A camera rolls inside this frame, and the frame tilts between the arms of a yoke, whose barrels stand 91 mm to each side of the roll axis. Measured from that axis, it holds a thin bearing, 165.1 mm outside and 6.35 mm wide, clamped by a screwed front plate, round a ring 157 mm across; on each side it takes a 25 mm tilt journal on four M3 screws at 5.5 x 8 mm, and below it an electronics box on four M3 screws, 36 mm apart across. On its back, down to the right at 330 degrees, the post that stops the roll stands on two M3 screws, 92.8 mm out and 10 mm apart. The roll motor's axis must stay 99 mm from the roll axis, up to the left at 137 degrees, on a rear bracket with three M3 screws and two 3 mm dowels; the load is about 6 kg of camera and 4.8 Nm of tilt torque, in rain, for 12 frames a year.

Bearing, motor and journals all have to keep their places to each other, so one milled piece of 6061 carries them. Bore, bearing seat and the motor's dowel holes are cut from the front in one set-up, which holds the gears' centre distance.

The frame is 30 mm thick because of the side seats: 25 mm journals leave a little over 2 mm on either side. The bearing's seat is 6.2 mm deep, so its ring stands 0.15 mm proud and the front plate really clamps it. Behind it a bore of 161.5 mm leaves a 1.8 mm shoulder and clears the ring.

A hexagon, 178 mm across its side flats, gives the journals flat faces and 2 mm of air to each barrel. Its lower point is cut off as a foot for the box, and one corner is filled out square to carry the motor. Tilt torque puts 4.8 / (4 x 0.0097) = 124 N on each journal screw.

The part in CadQuery (millimetres):

```python
"""Roll frame, built about the roll axis: Z runs forward from the tilt axis, Y up, and X to the right as seen from the front."""

import math
import cadquery as cq


def polar(r, angle):
    return (r * math.cos(math.radians(angle)), r * math.sin(math.radians(angle)))


def corners(x, y, about=(0, 0)):
    return [(about[0] + i * x, about[1] + j * y) for i, j in ((1, 1), (-1, 1), (-1, -1), (1, -1))]


PITCH = {2: 0.4, 2.5: 0.45, 3: 0.5, 4: 0.7, 5: 0.8, 6: 1.0, 8: 1.25}
CLEAR = {2: 2.4, 2.5: 2.9, 3: 3.4, 4: 4.5, 5: 5.5}
SLIP = 0.04  # added to the bore of a seat that a journal slides into
CLOSE = 0.02  # the play of the bracket's dowels in this frame
DOWEL_D = 3
B6805 = (25, 37, 7, 28.8)
KA060 = (152.4, 165.1, 6.35, 157.2)
STUB_FROM = 88
STUB_SCREWS = corners(5.5, 8)
HEX_FLATS = 178
ROLL_FRAME_T = 30
ROLL_FRAME_BORE = 161.5
MODULE = 1
GEAR_TEETH = 172
PINION_TEETH = 26
ROLL_MOTOR_WAY = 137
ROLL_MOTOR_AT = polar(MODULE * (GEAR_TEETH + PINION_TEETH) / 2, ROLL_MOTOR_WAY)
BRACKET_W = 33
BRACKET_SCREWS = corners(12.5, 12.5)[:3]
BRACKET_DOWELS = [(19.5, 12.5), (-12.5, -19.5)]
PLATE_SCREWS = [polar(85.5, 0), polar(85.5, 270)] + [spot for way in (9, 18, 30, 42, 54, 66, 78) for spot in corners(*polar(91 if way == 30 else 85.5, way))]
ROLL_BEARING_Z, ROLL_NIP = ROLL_FRAME_T / 2 - KA060[2], 0.15  # the outer ring stands proud, so that the front plate clamps it
ROLL_STOP_WAY = 330
ROLL_STOP_SCREWS = [(92.8, 5), (92.8, -5)]
BOX_SCREWS = corners(18, 4.5, (0, 4.5))


def drill(part, face, spots, d, depth):
    """Holes from a face downward."""
    return part.copyWorkplane(cq.Workplane(face)).pushPoints(spots).hole(d, depth)


def tap(part, face, spots, d, depth):
    """Blind threads, drilled three pitches deeper."""
    return (
        part.copyWorkplane(cq.Workplane(face))
        .pushPoints(spots)
        .cboreHole(d - PITCH[d], d, depth, depth + 3 * PITCH[d])
    )


MIDDLE = [(0, 0)]
front, half = ROLL_FRAME_T / 2 - ROLL_NIP, HEX_FLATS / 2


def roll_blank():
    """A hexagon, flat at the foot, with a square corner for the motor."""
    slope = math.tan(math.radians(30))
    peak = half / math.cos(math.radians(30))
    side = half * slope
    foot = (peak - half) / slope
    shoulder = round(ROLL_MOTOR_AT[1] + BRACKET_W / 2)
    nook = ((shoulder - peak) / slope, shoulder)
    outline = [
        (half, -side),
        (half, side),
        (0, peak),
        nook,
        (-half, shoulder),
        (-half, -side),
        (-foot, -half),
        (foot, -half),
    ]
    return (
        cq.Workplane("XY", origin=(0, 0, -ROLL_FRAME_T / 2))
        .polyline(outline)
        .close()
        .extrude(ROLL_FRAME_T - ROLL_NIP)
        .edges("|Z")
        .filter(lambda e: math.dist((e.Center().x, e.Center().y), nook) > 1)
        .fillet(3)
        .edges("|Z")
        .edges(cq.selectors.NearestToPointSelector((*nook, 0)))
        .fillet(10)
    )


FRONT = cq.Plane(origin=(0, 0, front))
MOTOR = cq.Plane(origin=(*ROLL_MOTOR_AT, front))
ROLL_STOP = cq.Plane(origin=(0, 0, -ROLL_FRAME_T / 2), xDir=(*polar(1, ROLL_STOP_WAY), 0), normal=(0, 0, -1))
FOOT = cq.Plane(origin=(0, -half, 0), xDir=(1, 0, 0), normal=(0, -1, 0))

part = (
    roll_blank()
    .copyWorkplane(cq.Workplane(FRONT))
    .pushPoints(MIDDLE)
    .cboreHole(ROLL_FRAME_BORE, KA060[1], front - ROLL_BEARING_Z)
    .faces(">Z")
    .edges(cq.selectors.RadiusNthSelector(-1))
    .chamfer(0.3)
)
part = tap(part, FRONT, PLATE_SCREWS, 3, 6)
part = drill(part, MOTOR, BRACKET_SCREWS, CLEAR[3], ROLL_FRAME_T)
part = drill(part, MOTOR, BRACKET_DOWELS, DOWEL_D + CLOSE, ROLL_FRAME_T)
part = tap(part, ROLL_STOP, ROLL_STOP_SCREWS, 3, 11)
for side in (1, -1):
    wall = cq.Plane(origin=(side * half, 0, 0), xDir=(0, 0, 1), normal=(side, 0, 0))
    part = drill(part, wall, MIDDLE, B6805[0] + SLIP, half - STUB_FROM)
    part = drill(part, wall, STUB_SCREWS, 3, 10)
part = drill(part, FOOT, [(x, -y) for x, y in BOX_SCREWS], 3, 13)

result = part
```
